A gear reducer drives a robot arm, and its output must be sealed against grease from inside and hose water from outside. Design the stationary part that holds the output's lip seal. Heights are from the reducer's front flange face.

- Reducer case: 133 mm flange; a 105 mm pilot stands 6 mm high and carries an O-ring.
- Turning output: 85 mm diameter, 23 mm high.
- Seal: 85 x 100 x 9 mm, pressed in, concentric with the pilot.
- Eight M5 cap screws on a 123 mm circle also clamp the reducer; their heads bear on this part.
- Room: a fixed 134 mm pocket surrounds it up to 12 mm. The arm's hub turns at 20 mm; outside a 61 mm radius a lug sweeps at 15 mm.
- 1,200 a year.

The part has to centre a seal on a pilot, so both bores belong on one axis. I turn it from thick 6061 tube, which leaves far less to cut out than solid bar, then drill it.

A 105.04 mm bore fits over the pilot with 0.04 mm of play and covers its O-ring. It is 6.5 mm deep, so the flange seats before the pilot bottoms. Next comes a 2.5 mm shoulder with a 92 mm hole, 3.5 mm clear of the turning output all round. The seal rests on it in a 100 mm seat, 9 mm deep.

Outside, the flange is 133 mm across and 6 mm thick, with eight 5.5 mm holes. Above it the neck drops to 112 mm. That leaves 6 mm of wall round the seal, and the 8.5 mm screw heads clear the neck by 1.25 mm. The ring ends at 18 mm, 2 mm short of the hub.

The part in build123d (millimetres):

```python
"""Seal ring. The reducer's front flange face, from which the brief's heights run, lies at z = -42; the arm is toward +z."""

import math
from dataclasses import dataclass
from build123d import *

PITCH = {3: 0.5, 4: 0.7, 5: 0.8, 6: 1, 8: 1.25, 10: 1.5, 12: 1.75, 16: 1.5, 21: 1, 25: 1, 27: 1}  # from M16 up these are fine threads
Z = Vector(0, 0, 1)


def polar(radius, angle):
    return radius * math.cos(math.radians(angle)), radius * math.sin(math.radians(angle))


def circle_of(count, diameter, first=0):
    return [polar(diameter / 2, first + 360 * i / count) for i in range(count)]


@dataclass
class Holes:
    """Like holes in a face that looks along `out` and lies at `level` on that axis. Points are the two other coordinates, in x, y, z order.
    Kinds: drill, tap (depth is the thread's), ream, and seat (milled, with a flat floor). `lead` is the depth of a 30 degree lead-in."""
    out: Vector
    level: float
    points: list
    d: float
    depth: float
    kind: str = "drill"
    through: bool = False
    lead: float = 0

    def mouths(self, lift=0):
        axis = max(range(3), key=lambda i: abs(tuple(self.out)[i]))
        return [Vector(*p[:axis], self.level, *p[axis:]) + self.out * lift for p in self.points]

    def places(self, lift=0):
        return [Location(Plane(p, z_dir=self.out)) for p in self.mouths(lift)]

    @property
    def drill(self):
        return round(self.d - (PITCH[self.d] if self.kind == "tap" else 0.2 * (self.kind == "ream")), 1)

    @property
    def drilled(self):
        return self.depth + (0 if self.through else 3 * PITCH[self.d] if self.kind == "tap" else 1.5 * (self.kind == "ream"))


def steps(start, *lengths, inside=False, edge=0.5):
    """One side of a turned piece as (radius, z) corners, from (diameter, up to z) lengths. Corners that stand out get a lead-in chamfer."""
    way, corners = (-1 if inside else 1), []
    for i, (d, end) in enumerate(lengths):
        r = d / 2
        rise = [way * (d - lengths[j][0]) / 2 if 0 <= j < len(lengths) else edge for j in (i - 1, i + 1)]
        first, last = (min(edge, max(h, 0)) for h in rise)
        corners += [(r - way * first, start), (r, start + first), (r, end - last), (r - way * last, end)]
        start = end
    return [p for p, q in zip(corners, [None] + corners) if q is None or math.dist(p, q) > 1e-6]


def bores(start, *lengths, edge=0.5):
    return steps(start, *lengths, inside=True, edge=edge)


DRAFT = 1.5
PLAY = 0.04
REDUCER_BOLTS = circle_of(8, 123, 22.5)
CASE_D = 133
PILOT_D = 105
CASE_Z = (-54, -42)
RING_Z = -36
SEAL_RING = steps(CASE_Z[1], (CASE_D, RING_Z), (112, -24)), bores(CASE_Z[1], (PILOT_D + PLAY, -35.5), (92, -33), (100, -24))  # seat of an 85 x 100 seal
RING_HOLES = Holes(Z, RING_Z, REDUCER_BOLTS, 5.5, 6, through=True)


def cut_holes(*sets, at=Location()):
    """Cuts sets of holes into the part being built."""
    for holes in sets:
        r, core = holes.d / 2, (holes.d if holes.kind == "seat" else holes.drill) / 2
        point = 0 if holes.through or holes.kind == "seat" else 0.6 * core
        corners = [(0, 0), (r + lean(holes.lead, 30), 0), (r, -holes.lead), (r, -holes.depth), (core, -holes.depth), (core, -holes.drilled), (0, -holes.drilled - point)]
        tool = revolved(list(dict.fromkeys(corners)))
        add([at * place * tool for place in holes.places()], mode=Mode.SUBTRACT)


def side_edges(corners):
    """Lines through (radius, z) corners; a third number is the radius of the arc that leads to a corner."""
    for a, b in zip(corners, corners[1:]):
        RadiusArc(a[:2], b[:2], -b[2]) if len(b) > 2 else Line(a[:2], b[:2])


def revolved(outside, inside=None):
    """A solid of revolution about z: one closed outline, or an outside and an inside that both run upward."""
    with BuildPart() as part:
        with BuildSketch(Plane.XZ):
            with BuildLine():
                side_edges(outside)
                if inside is None:
                    ends = [(outside[0], outside[-1])]
                else:
                    inside = inside or [(0, outside[0][1]), (0, outside[-1][1])]
                    side_edges(inside)
                    ends = [(outside[0], inside[0]), (outside[-1], inside[-1])]
                for a, b in ends:
                    if a[:2] != b[:2]:
                        Line(a[:2], b[:2])
            make_face()
        revolve(axis=Axis.Z)
    return part.part


def lean(length, angle=DRAFT):
    return abs(length) * math.tan(math.radians(angle))


with BuildPart() as part:
    add(revolved(*SEAL_RING))
    cut_holes(RING_HOLES)

result = part.part
```
